This is the middle of a motor shaft that is too long for our 300 mm lathes. It joins two shaft ends and carries the magnet core.

Measure from its front end, rearward:
- Front shaft end: spigot 38.04 diameter, 50 long, with a 50 mm collar against the front face.
- Rear shaft end: the same spigot, with a 46 mm collar against the face at 277.
- A 6 mm thick ring from 3 to 9, the core from 9 to 269, and a second ring to 275. All have a 52 mm bore, are shrunk on from the rear, and need a stop in front.
- One straight key, 6 x 4 x 250, centred at 139, sits 2.5 deep below the 52 mm diameter.

The ends are shrunk in and then welded all round at their collars. Peak torque is 187 N m, at up to 3,000 rpm. Yearly need: 3,000.

At 277 mm the piece fits the lathe, so it is turned from C45, like a plain shaft. The outside is 52.08, for 0.08 of shrink under core and rings. It is ground only after the ends are welded in, which removes the weld's distortion. C45 hardens and can crack beside a weld, so both joints must be heated to about 250 °C before welding and cool slowly after it.

A 56 mm collar, 3 long, stops the front ring and leaves a 3 mm ledge for the weld beside the shaft's 50 mm collar. Both seats are ground to 38, for 0.04 of shrink, and run 52 deep so that the spigots never touch bottom. Between them the bore is 34.9.

The thinnest wall is 4.5 mm, where keyway and seat overlap. Counting only the ring between 38 and 47 mm, peak torque gives 187,000 × 23.5 / 274,000 = 16 MPa.

Closing both ends traps air, which would push the spigots back and blow through the weld. A 3 mm hole in the keyway's floor lets it out, and the key covers it later.

The part in build123d (millimetres):

```python
"""Rotor tube. z runs forward along the shaft: the front end lies at z = -81, the rear end at z = -358."""

import math
from build123d import *

STACK_FRONT = -90
STACK_L = 260
STACK_MIDDLE = STACK_FRONT - STACK_L / 2
CORE_BORE = 52
CORE_SHRINK = 0.08
CORE_KEY = (6, 4, 250)
CORE_KEYWAY_DEPTH = 2.5
KEY_FIT = 0.03
JOINT_D = 38
JOINT_L = 50
TUBE_VENT_D = 3  # under the core's key; lets the air out while the ends are set in and welded
TUBE_FRONT, TUBE_L, TUBE_BORE, TUBE_COLLAR_D, TUBE_COLLAR_L = -81, 277, 34.9, 56, 3
TUBE_REAR = TUBE_FRONT - TUBE_L
UP = (Align.CENTER, Align.CENTER, Align.MIN)


def outline(points, plane=Plane.XY):
    """A polygon; a third number rounds that corner."""
    with BuildSketch(plane) as s:
        Polygon(*[p[:2] for p in points], align=None)
        for x, y, r in (p for p in points if len(p) > 2 and p[2]):
            fillet(s.vertices().sort_by_distance((x, y, 0))[0], r)
    return s.sketch


def contour(points):
    return outline(points, Plane.XZ)


def steps(*lands, chamfer=0.6):
    """A stepped shaft's section from its end: (diameter, z where it starts); each step's edge is chamfered."""
    way, points = math.copysign(1, lands[1][1] - lands[0][1]), []
    for (d, start), (_, end) in zip(lands, lands[1:]):
        points += [(d / 2 - chamfer, start), (d / 2, start + way * chamfer), (d / 2, end)]
    return points


TUBE_OUTSIDE = steps((CORE_BORE + CORE_SHRINK, TUBE_REAR), (TUBE_COLLAR_D, TUBE_FRONT - TUBE_COLLAR_L), (0, TUBE_FRONT))


def keyway(key, middle, floor):
    """The sketch of a closed keyway's floor, which looks along +x."""
    with BuildSketch(Plane.YZ.offset(floor)) as s:
        with Locations((0, middle)):
            SlotOverall(key[2], key[0] - KEY_FIT, rotation=90)
    return s.sketch


def tube_seat(end, way):
    return [(JOINT_D / 2 + 0.6, end), (JOINT_D / 2, end + way * 0.6), (JOINT_D / 2, end + way * (JOINT_L + 2)), (TUBE_BORE / 2, end + way * (JOINT_L + 3))]


with BuildPart() as tube:
    revolve(contour([*TUBE_OUTSIDE, *tube_seat(TUBE_FRONT, -1), *tube_seat(TUBE_REAR, 1)[::-1]]), Axis.Z)
    extrude(keyway(CORE_KEY, STACK_MIDDLE, CORE_BORE / 2 - CORE_KEYWAY_DEPTH), 2 * CORE_KEYWAY_DEPTH, dir=(1, 0, 0), mode=Mode.SUBTRACT)
    with Locations(Location((0, 0, STACK_MIDDLE), (0, 90, 0))):
        Cylinder(TUBE_VENT_D / 2, CORE_BORE / 2, align=UP, mode=Mode.SUBTRACT)

result = tube.part
```
